- Travelling nut that pulls one finger's tendon, 22.2 mm along a stainless M4 x 0.7 screw.
- Datum: the screw's axis, z up. The forearm's axis is at (-16, 0), and five such drives stand round it at 72 degrees without touching.
- A fixed 3 mm guide rod at (4.5, -7) stops rotation.
- The tendon, 0.5 mm braid, leaves upward at (-3, 7.4) with up to 120 N. Its lower end is an eye round a thimble: barrel 3.4 x 1 mm, flange 5.2 x 0.5 mm, held by an M2.5 x 6 screw along x, put in from outside.
- Slack braid must not reach the screw.
- A 2 x 1 mm disc magnet faces limit switches on a column whose flat is at x = -11.4. Leads stand 1 mm off that flat.
- Height free for part and travel together: 46.6 mm.
- Greased, indoors. 25 a year.

The tendon pulls 8 mm to one side of the screw, so the nut wants to cock: 120 x 8 = 960 N mm. A guide 21 mm long on the rod, 2.6 times that offset, holds it with about 46 N at each end. Its bore has 0.03 mm play, less than the thread's, so the rod takes the tilt first.

Phosphor bronze slides on both steel parts, so thread and guide need no inserts. The body is milled and 8 mm high. Its eleven turns of thread carry about 2.5 MPa.

A lug holds the thimble in a 5.3 mm pocket, and the 5.2 mm flange closes it so that the eye cannot slip off. Above it a well of 3.2 mm bore rises to 16 mm and keeps slack braid off the screw that far up, but no farther. With the nut at the bottom of its travel some 27 mm of braid run bare above the well, and 2 to 3 mm of slack let them bow the 5.7 mm to the thread, so the well alone does not meet the need. A taller well would not cure it, as the 22.2 mm of travel stay bare above any. So the drive limits the slack: when opening, it waits while the tendon's gauge reads no pull, and the designer of its control is asked to have that wait stop the nut within 1 mm of travel. With 1 mm of slack the 27 mm bow at most √(28² - 27²) / 2 = 3.7 mm, and the braid's play in the well's mouth adds up to 1.4 mm: 5.1 mm, short of the thread. Turned by hand with the power off, the screw has no such wait, so the finger must then be free to open. The nose with the magnet ends 1.7 mm from the column. The lug's back is cut at a slant to pass the next slider.

The part in FreeCAD (millimetres):

```python
"""Slider. The nut. Its guide is two and a half times as long as the tendon is off the screw.

Drawn from the forearm's axis: the screw stands at x = 16, and z = 0 is the nut's underside."""

import FreeCAD as App
import Part
from FreeCAD import Vector

PLUS_X = Vector(1, 0, 0)
MINUS_X = Vector(-1, 0, 0)
PLUS_Z = Vector(0, 0, 1)
MINUS_Z = Vector(0, 0, -1)
EDGE = 0.3  # lead-in chamfer
CUTTER_R = 1.5  # smallest milled inside corner
MAGNET_T = 1
MAGNET_SEAT = 2.05
CORNER_R = 3
SCREW_R = 16
TENDON_AT = (13, 7.4)
ROD_AT = (20.5, -7)
ROD_D = 3
SCREW_D = 4
SLIDER_H, SLIDER_NOSE, NUT_R, GUIDE_D, GUIDE_L = 8, (6.3, 2.2), 3.4, 6.4, 21
LUG_SIDE = [(SCREW_R, 11), (11.5, 11), (8, 9.6)]  # from the lug's face to its back, clear of the next slider
WELL_D, WELL_BORE_D, WELL_Z = 5.6, 3.2, (6, 16)  # its floor and its top
THIMBLE_BARREL = (3.4, 1)
THIMBLE_POCKET_D = 5.3
ROD_PLAY = 0.03  # less than the thread's, so that the rod takes the tendon's tilt


def boss(at, along, d, length):
    return Part.makeCylinder(d / 2, length, Vector(*at), along)


def drill(body, bores):
    """Each bore is (at, along, d, depth, sink), where sink is the countersink's diameter or 0."""
    for at, along, d, depth, sink in bores:
        body = body.cut(boss(at, along, d, depth))
        if sink:
            body = body.cut(Part.makeCone(sink / 2, d / 2, (sink - d) / 2, Vector(*at), along))
    return body


LUG_X = TENDON_AT[0] - THIMBLE_BARREL[1] / 2
SLIDER_HOLES = [((SCREW_R, 0, SLIDER_H), MINUS_Z, SCREW_D, SLIDER_H, 0),
                ((*ROD_AT, GUIDE_L), MINUS_Z, ROD_D + ROD_PLAY, GUIDE_L, 3.7),
                ((*TENDON_AT, WELL_Z[1]), MINUS_Z, WELL_BORE_D, WELL_Z[1] - WELL_Z[0], WELL_BORE_D + 2 * EDGE)]
SLIDER_MAGNET = ((SLIDER_NOSE[0], 0, SLIDER_H / 2), PLUS_X, MAGNET_SEAT, MAGNET_T, 0)
LUG_THREAD = ((LUG_X, TENDON_AT[1], SLIDER_H / 2), MINUS_X, 2.5, 6, 0)
LUG_POCKET = ((SCREW_R, TENDON_AT[1], SLIDER_H / 2), MINUS_X, THIMBLE_POCKET_D, SCREW_R - LUG_X, 0)


def upright_edges(shape):
    return [e for e in shape.Edges if e.BoundBox.ZLength > SLIDER_H / 2]


def slider_plate():
    (x, y), (nose, half), guide = ROD_AT, SLIDER_NOSE, GUIDE_D / 2 + 0.2
    corners = [(nose, -half), (SCREW_R - NUT_R, -NUT_R), (x - guide, y - guide), (x + guide, y - guide), (x + guide, y + 1), (SCREW_R + NUT_R, NUT_R),
               (SCREW_R, NUT_R), *LUG_SIDE, (nose, half)]
    outline = Part.makePolygon([Vector(px, py, 0) for px, py in corners + corners[:1]])
    plate = Part.Face(outline).extrude(Vector(0, 0, SLIDER_H))
    plate = plate.makeFillet(CUTTER_R + 0.1, [e for e in upright_edges(plate) if abs(e.CenterOfMass.y - NUT_R) < EDGE])
    # the nose's own corners stay sharp
    return plate.makeFillet(CORNER_R, [e for e in upright_edges(plate) if e.CenterOfMass.y < -half - EDGE])


# The thimble's flange shuts the tendon's eye into a pocket of the lug, and a well above it keeps slack braid off the screw's thread as far up as it reaches; beyond that the drive's wait limits the slack
slider = slider_plate()
slider = slider.fuse(boss((*ROD_AT, 0), PLUS_Z, GUIDE_D, GUIDE_L)).removeSplitter()
slider = slider.fuse(boss((*TENDON_AT, 0), PLUS_Z, WELL_D, WELL_Z[1])).removeSplitter()
slider = drill(slider, [*SLIDER_HOLES, SLIDER_MAGNET, LUG_POCKET, LUG_THREAD])

result = slider.removeSplitter()
Part.show(result)
```
